This part carries the belt drive that pushes a robot's horizontal arm. Datum: pulley axis, on the face toward the belt; x points to the arm.

On the other face sits a planetary gearbox: 60 mm spigot 3 mm high, four M6 threads on a 70 mm circle at 45°, shaft collar 25 mm. The belt's straight run lies at x = 111. Two 50 mm idlers turn the 1.5 mm thick belt onto the pulley, which has a 24.85 mm radius; the belt's edge passes 5 mm from the datum face. The idler pins have 16 mm shanks, at full diameter for 9.5 mm from the head, and 22 × 3 mm heads. A bridge ties their outer ends to the pulley's outer bearing.

It rests on a cast pedestal, open in the middle, with lands at y = ±53 to ±71 up to x = 37. There are M6 threads at x = −36 and 26, y = ±63, and 8 mm dowels at x = −5, y = ±63. A chain tray needs M5 threads at (90, 15), (90, −20) and (58, −55). Belt tension is 1,300 N a span, drive force 1,300 N. We need 300 a year.

Belt geometry comes first. For a half wrap, the idler axes must stand at x = 111 − 1.5 − 25 = 84.5 and y = ±(24.85 + 1.5 + 25) = ±51.35. That is beyond the pedestal, so the plate has to carry them overhung.

I take 15 mm aluminium plate, 150 × 142 mm. The outline is laser cut, then the seats are milled from both sides. A 60 mm recess, 4 mm deep, centres the gearbox, with a 30 mm hole for its shaft. The gearbox screws go in from the belt side. The belt passes just above two of them, so the heads sink into 6.5 mm counterbores, leaving 8.5 mm under each head.

The idler pins are pressed in from the gearbox side, with their heads 0.5 mm below the plate's face. 11.5 mm of hole remains, and the shank fills 9.5 mm of it; that grip and the bridge at the outer end hold each one square.

Of the two dowels one has a round hole, the other a slot 2 mm longer. The pair fixes position and angle without fighting the casting's hole spacing. The drive force runs along the slot, so the dowel in the round hole and the friction under the four screws take it. Tumbled and anodised.

The model, in CadQuery:

```python
"""X drive plate. Lies on the carriage's pedestal with the gearbox above and the wheels below; one dowel has a hole, the other a slot. Its own z points down."""

import math
import cadquery as cq

CLEAR = {3: 3.4, 4: 4.5, 5: 5.5, 6: 6.6, 8: 9, 12: 13.5}
SPOTFACE = {4: 8, 5: 10, 6: 11, 8: 15}
LEAD_IN = 0.5
BIG_DOWEL = (8, 24)
GEAR_SPIGOT = 60
GEAR_PCD = 70
GEAR_SHAFT = 20
PLATE_T, GEAR_GRIP, SPIGOT_SEAT = 15, 8.5, 4
PULLEY_R = 24.85
BELT_T = 1.5
X_REACH = 111  # from the pulley's axis to the belt's straight run
IDLER_R = 25
IDLER_SHANK = 16
PIN_HEAD = (22, 3.5)
IDLER_Y = PULLEY_R + BELT_T + IDLER_R
X_DRIVE = (-250, 115)
X_PLATE, WING_GAUGE, DOWEL_SLOT = (-49, 101, -71, 71), 126, 2  # about the pulley's axis
WING_SCREWS, WING_DOWELS = ([(x, s * WING_GAUGE / 2) for x in places for s in (-1, 1)] for places in ((-36, 26), (-5,)))
X_TRAY_SCREWS = [(-160, 100), (-160, 135), (-192, 170)]


def pad(x0, x1, y0, y1, r):
    """A plate between those edges, with corners of radius r."""
    return (
        cq.Workplane("XY", origin=(x0, y0, -PLATE_T))
        .box(x1 - x0, y1 - y0, PLATE_T, centered=False)
        .edges("|Z")
        .fillet(r)
    )


def square(side, x=0, y=0):
    return [(x + i * side / 2, y + j * side / 2) for i in (-1, 1) for j in (-1, 1)]


def idlers(reach):
    """Where the two idlers of a belt drive stand."""
    return [(reach - BELT_T - IDLER_R, s * IDLER_Y) for s in (-1, 1)]


GEAR_SCREWS = square(GEAR_PCD / math.sqrt(2))


def gearbox_seat(plate):
    """Cuts the recess that centres a gearbox, and the holes for its shaft and screws, into a plate whose shaft side is z = 0."""
    return (
        plate.faces("<Z").workplane(origin=(0, 0, 0))
        .circle(GEAR_SPIGOT / 2)
        .cutBlind(-SPIGOT_SEAT)
        .faces("<Z").edges(cq.selectors.RadiusNthSelector(-1))
        .chamfer(LEAD_IN)
        .faces(">Z").workplane(origin=(0, 0, 0))
        .pushPoints([(0, 0)])
        .hole(GEAR_SHAFT + 10)
        .pushPoints(GEAR_SCREWS)
        .cboreHole(CLEAR[6], SPOTFACE[6], PLATE_T - GEAR_GRIP)
    )


def drive_seats(plate, reach):
    """Cuts the seats for the gearbox and the two idler pins into a drive plate, whose belt side is z = 0."""
    return (
        gearbox_seat(plate)
        .faces("<Z").workplane(origin=(0, 0, 0))
        .pushPoints(idlers(reach))
        .cboreHole(IDLER_SHANK, PIN_HEAD[0] + 1, PIN_HEAD[1])
    )


def from_x_pulley(points):
    return [(x - X_DRIVE[0], X_DRIVE[1] - y) for x, y in points]


plate = drive_seats(pad(*X_PLATE, 10), X_REACH)

result = (
    plate.faces(">Z").workplane(origin=(0, 0, 0))
    .pushPoints(WING_DOWELS[:1])
    .slot2D(DOWEL_SLOT + BIG_DOWEL[0], BIG_DOWEL[0], 90)
    .cutThruAll()
    .pushPoints(WING_DOWELS[1:])
    .cskHole(BIG_DOWEL[0], BIG_DOWEL[0] + 2 * LEAD_IN, 90)
    .pushPoints(WING_SCREWS)
    .hole(CLEAR[6])
    .pushPoints(from_x_pulley(X_TRAY_SCREWS))
    .hole(5)
)
```
